- Closes the underside of a robot's sonar array. Each robot has three arrays, all with this same part: 180 a year.
- Datum: middle of the array's open back; y negative towards its front.
- Band above: 1.6 mm powder-coated sheet, 50 high, 272 wide outside. Each side runs 52 mm straight, then three facets of 54.5 mm at 50°, 30° and 10° meet at y −130.5. Tenons 14 mm long hang from its straight sides, at y −25, and from the middle of its 30° facets.
- Four M4 posts join floor and deck: x ±60, y −90; x ±110, y −14.
- Circuit board: M3 at x ±45, y −63 and −19, standing off the floor.
- One array also carries a hanging 0.4 kg camera: M3 at x ±30, y −98 and −14. Its cables, with plugs up to 15 mm across, leave its top at x 0, y −88.
- Indoors.

One part for three places saves sorting, so every floor gets the camera's holes although only one uses them.

It stays flat: 1.6 mm 5052-H32, laser-cut and powder-coated. A 0.4 kg camera is only 4 N, shared by four screws, so no rib is needed. The outline follows the outside of the band, with its corners rounded like the band's bends, and the two finish flush.

Four notches in the edge, 14.6 mm long and 1.9 mm deep, take the 14 mm tenons with 0.6 mm of play, lengthways and across. Powder coat, 0.06 to 0.08 mm on each of the four faces that meet, uses up 0.24 to 0.32 mm of that and leaves at least 0.28 mm; with only 0.3 mm of play to begin with, the tenons could jam. They place the band sideways and lengthways, so it needs no screws of its own: the four posts draw floor, band and deck together through 4.5 mm holes.

The board's holes are 4.2 mm, for pressed-in standoffs. A 16 mm hole on the midline, at y −88, passes the camera's cables.

CAD program (build123d, mm):

```python
"""Sonar floor."""

import math
from build123d import *

T, BEND_R = 1.6, 2  # body sheet and its inner bend radius
SETBACK = T + BEND_R
CLEAR = {2: 2.4, 3: 3.4, 4: 4.5, 5: 5.5, 6: 6.6}
CLINCH_HOLE = {3: 4.2, 4: 5.4, 5: 6.4}
HALF = 136  # half the band's outside width
BAND_Z, BAND_H = 205, 50
FACETS, SIDE_FACET, SIDE_DISC = (10, 30, 50), 52, 25
FACET = HALF / sum(math.cos(math.radians(a)) for a in FACETS)
FRONT_RING_Y, REAR_RING_Y, TOP_RING_Y = -40, 132, 46
TENON = 14
RING_POSTS, RING_CABLE, RING_CABLE_HOLE = ((60, -90), (110, -14)), (0, -88), 16
BATTERY_PITCH = 72
BOARD_T = 1.6
STANDOFF = 8
BOARDS = {"power": (214, 100), "controller": (176, 56), "sonar": (100, 54)}
BOARD_EDGE = 5
SONAR_BOARD_Y = -41
TOP_UNDER = 1245
TOP_BAND_Z = TOP_UNDER - BAND_H
CAMERA_Y = -10
CAMERA_Z = TOP_BAND_Z - T
CAMERA_SCREWS = (60, 84)
LEFT, RIGHT, FRONT, BACK, UP, DOWN = (Vector(*v) for v in ((1, 0, 0), (-1, 0, 0), (0, -1, 0), (0, 1, 0), (0, 0, 1), (0, 0, -1)))
CUT = Mode.SUBTRACT
BASED = (Align.CENTER, Align.CENTER, Align.MIN)


def outline(*corners):
    """A polygon; a third number rounds that corner."""
    with BuildSketch() as flat:
        turn = sum(a[0] * b[1] - a[1] * b[0] for a, b in zip(corners, corners[1:] + corners[:1]))
        Polygon(*[c[:2] for c in (corners if turn > 0 else corners[::-1])], align=None)
        for x, y, radius in (c for c in corners if len(c) == 3):
            fillet(flat.vertices().sort_by_distance((x, y, 0))[0], radius)
    return flat.sketch


def slab(sketch, axis, start, end, mode=Mode.ADD):
    """Extrudes a sketch between two places on an axis; the sketch's axes are the other two, in order."""
    plane, way = {"x": (Plane.YZ.offset(start), LEFT), "y": (Plane.XZ.offset(-start), BACK), "z": (Plane.XY.offset(start), UP)}[axis]
    extrude(plane * sketch, abs(end - start), way if end > start else -way, mode=mode)


def rods(seats, d, start, end, mode=Mode.ADD):
    """A cylinder on the axis of each seat."""
    with Locations(*[at * Pos(0, 0, min(start, end)) for at in seats]):
        Cylinder(d / 2, abs(end - start), align=BASED, mode=mode)


def holes(seats, d, depth=8):
    rods(seats, d, 0.5, -depth, CUT)


def seat(x, y, z, out=UP):
    """Where a screw's head or a fitting sits, with its z pointing out of the work."""
    level = UP.cross(out) if abs(out.Z) < 0.99 else LEFT
    return Location(Plane((x, y, z), level, out))


def pair(x, y, z, out=UP):
    return [seat(x, y, z, out), seat(-x, y, z, Vector(-out.X, out.Y, out.Z))]


def grid(x, y, z, wide, deep, out=UP):
    return [seat(x + u * wide / 2, y + v * deep / 2, z, out) for u in (-1, 1) for v in (-1, 1)]


def on(frames, seats):
    return [frame * at for frame in frames for at in seats]


def facing(angle):
    """The level direction that is so many degrees to the left of straight ahead."""
    return Vector(math.sin(math.radians(angle)), -math.cos(math.radians(angle)), 0)


RINGS = [Pos(0, FRONT_RING_Y, BAND_Z), Pos(0, REAR_RING_Y, BAND_Z) * Rot(0, 0, 180), Pos(0, TOP_RING_Y, TOP_BAND_Z)]
CAMERA = Pos(0, CAMERA_Y, CAMERA_Z)
SONAR_BOARD = Pos(0, SONAR_BOARD_Y, STANDOFF - T)
RING = [(0, -SIDE_FACET - FACET * sum(math.sin(math.radians(a)) for a in FACETS))]
for _a in FACETS:
    RING.append((RING[-1][0] + FACET * math.cos(math.radians(_a)), RING[-1][1] + FACET * math.sin(math.radians(_a))))
RING_PATH = [(-HALF, 0), *[(-x, y) for x, y in RING[:0:-1]], *RING, (HALF, 0)]
DISCS = [at for a, b, angle in zip(RING, RING[1:], FACETS) for at in pair((a[0] + b[0]) / 2, (a[1] + b[1]) / 2, BAND_H / 2, facing(angle))] + pair(HALF, -SIDE_DISC, BAND_H / 2, LEFT)
TENONS = [at * Pos(0, -BAND_H / 2 - T / 2, -T / 2) for at in DISCS[2:4] + DISCS[6:]]


def board_holes(name):
    wide, deep = (size - 2 * BOARD_EDGE for size in BOARDS[name])
    if name == "power":  # another of the robot's boards, not on this floor
        return [seat(k * BATTERY_PITCH, s * deep / 2, BOARD_T) for k in (-1, 0, 1) for s in (-1, 1)]
    return grid(0, 0, BOARD_T, wide, deep)


POST_FEET = [at for x, y in RING_POSTS for at in pair(x, y, -T, DOWN)]
CAMERA_HOLES = grid(0, 0, T, *CAMERA_SCREWS)

with BuildPart() as floor:
    slab(outline(RING_PATH[0], *[(x, y, SETBACK) for x, y in RING_PATH[1:-1]], RING_PATH[-1]), "z", -T, 0)
    with Locations(*TENONS):
        Box(TENON + 0.6, 2 * T, T + 0.6, mode=CUT)  # powder coat takes up to 0.32 of the play
    holes(POST_FEET, CLEAR[4])
    holes(on([SONAR_BOARD], board_holes("sonar")), CLINCH_HOLE[3], 12)
    holes(on([RINGS[2].inverse() * CAMERA], CAMERA_HOLES), CLEAR[3])
    holes([seat(*RING_CABLE, 0)], RING_CABLE_HOLE)

result = floor.part
```
